Under a spinning wafer, a basin catches up to 6 l/min of pure water and lets mist be drawn off; it rests on a flat plate and must lift out for cleaning (240 a year). From the spindle axis and the plate's top, a fixed housing 60 mm across rises to 54 mm, where the chuck's turning skirt begins, 76 mm inside and 82 mm outside; other spinning parts stay above 65 mm, a splash cup of 244 mm inside and 250 mm outside moves its lower edge between 9 and 59 mm, and its lifting lug, toward +x, stays beyond 135 mm up to 65 mm high. Two down pipes end 1 mm below the plate's top, the drain (28 mm bore) at x 0, y -85 and the exhaust (46 mm bore) at x -85, y 0, and a dripping nozzle parks over x -132, y 57. On the -y side two rinse nozzles, fixed to the plate, reach in over the basin to 115 mm from the axis, 138 mm above the plate.

Water and air must leave separately, and nothing may tie the basin down. I mill it from PVC plate, which pure water does not attack; 240 a year do not pay for an injection mould.

The bowl is 256 mm inside, 3 mm clear of the cup, and 64 mm high, so the raised cup still hangs 5 mm inside it. A spout of 16 mm radius reaches under the parked nozzle. The central neck, 64 mm inside and 72 mm outside, clears the housing by 2 mm and ends at 62 mm, 8 mm up inside the chuck's skirt, which sheds water outside it.

The floor is sunk 2 mm into a gutter with a 22 mm drain. The exhaust standpipe's sill is 25 mm above the gutter. Its roof covers most of the bore, and is cut back toward the spindle so that a cutter from above opens the mouth.

Two 8 mm spigots hang in the pipes with 0.2 mm play all round, so nothing holds the basin down. Once the cup, the chuck and the nozzle arm are off, it tilts out past the rinse nozzles.

The part in CadQuery (millimetres):

```python
"""Basin."""

import math
import cadquery as cq


def polar(radius, *angles, at=(0, 0)):
    return [
        (at[0] + radius * math.cos(math.radians(a)), at[1] + radius * math.sin(math.radians(a)))
        for a in angles
    ]


DECK_Z = 940  # seat of the process units
UNIT_T = 12
UNIT_Z = DECK_Z + UNIT_T
BASIN_D, BASIN_WALL, BASIN_FLOOR, BASIN_TOP, GUTTER = 256, 4, 7, 1016, 2  # inside
SPOUT_R, SPIGOT_L, SPIGOT_PLAY, SPIGOT_WALL = 16, 8, 0.4, 2.8  # its bay under the parked nozzle; its outlets hang in the down pipes
STANDPIPE_D, STANDPIPE_Z, STANDPIPE_MOUTH = 48, (30, 52, 56), 10  # the exhaust's sill, ceiling and roof; its mouth, from its axis
DRAIN, EXHAUST = (0, -85), (-85, 0)
DRAIN_D, EXHAUST_D, PIPE_WALL = (32, 50), (50, 90), (2, 3)  # down pipe, header
SPIGOT_D = [pipe[0] - 2 * PIPE_WALL[0] - SPIGOT_PLAY for pipe in (DRAIN_D, EXHAUST_D)]
CUP_D = (244, 250)
NOZZLE_PIVOT = (-132, -124)
NOZZLE_ARM_L = round(math.hypot(*NOZZLE_PIVOT))
NOZZLE_PARK = (NOZZLE_PIVOT[0], NOZZLE_PIVOT[1] + NOZZLE_ARM_L)


def boss(d, z, at=(0, 0)):
    """A cylinder of diameter d over z (from, to)."""
    low, high = z
    return cq.Workplane("XY", origin=(at[0], at[1], low)).circle(d / 2).extrude(high - low)


def basin_outline(wall, z):
    """A circle, drawn out to a spout under the parked nozzle."""
    low, high = z
    big, small = BASIN_D / 2 + wall, SPOUT_R + wall
    toward = math.degrees(math.atan2(NOZZLE_PARK[1], NOZZLE_PARK[0]))
    half = math.degrees(math.acos((big - small) / math.hypot(*NOZZLE_PARK)))
    bowl = polar(big, toward + half, toward + 180, toward - half)
    spout = polar(small, toward - half, toward, toward + half, at=NOZZLE_PARK)
    return (
        cq.Workplane("XY", origin=(0, 0, low))
        .moveTo(*bowl[0])
        .threePointArc(bowl[1], bowl[2])
        .lineTo(*spout[0])
        .threePointArc(spout[1], spout[2])
        .close()
        .extrude(high - low)
    )


top, (sill, ceiling, roof) = BASIN_TOP - UNIT_Z, STANDPIPE_Z

mouth = (
    cq.Workplane("XY")
    .box(STANDPIPE_D / 2 + 1 - STANDPIPE_MOUTH, STANDPIPE_D, roof - sill, centered=(False, True, False))
    .translate((EXHAUST[0] + STANDPIPE_MOUTH, EXHAUST[1], sill))
)

part = (
    basin_outline(BASIN_WALL, (0, top))
    .cut(basin_outline(0, (BASIN_FLOOR, top)))
    .cut(boss(CUP_D[0], (BASIN_FLOOR - GUTTER, top)))
    .union(boss(72, (0, top - 2)))
    .cut(boss(64, (0, top)))
    .union(boss(STANDPIPE_D, (0, roof), EXHAUST))
    .cut(mouth)
)
for spot, spigot, end in zip((DRAIN, EXHAUST), SPIGOT_D, (BASIN_FLOOR, ceiling)):
    part = part.union(boss(spigot, (-SPIGOT_L, 0), spot))
    part = part.cut(boss(spigot - 2 * SPIGOT_WALL, (-SPIGOT_L, end), spot))

result = part
```
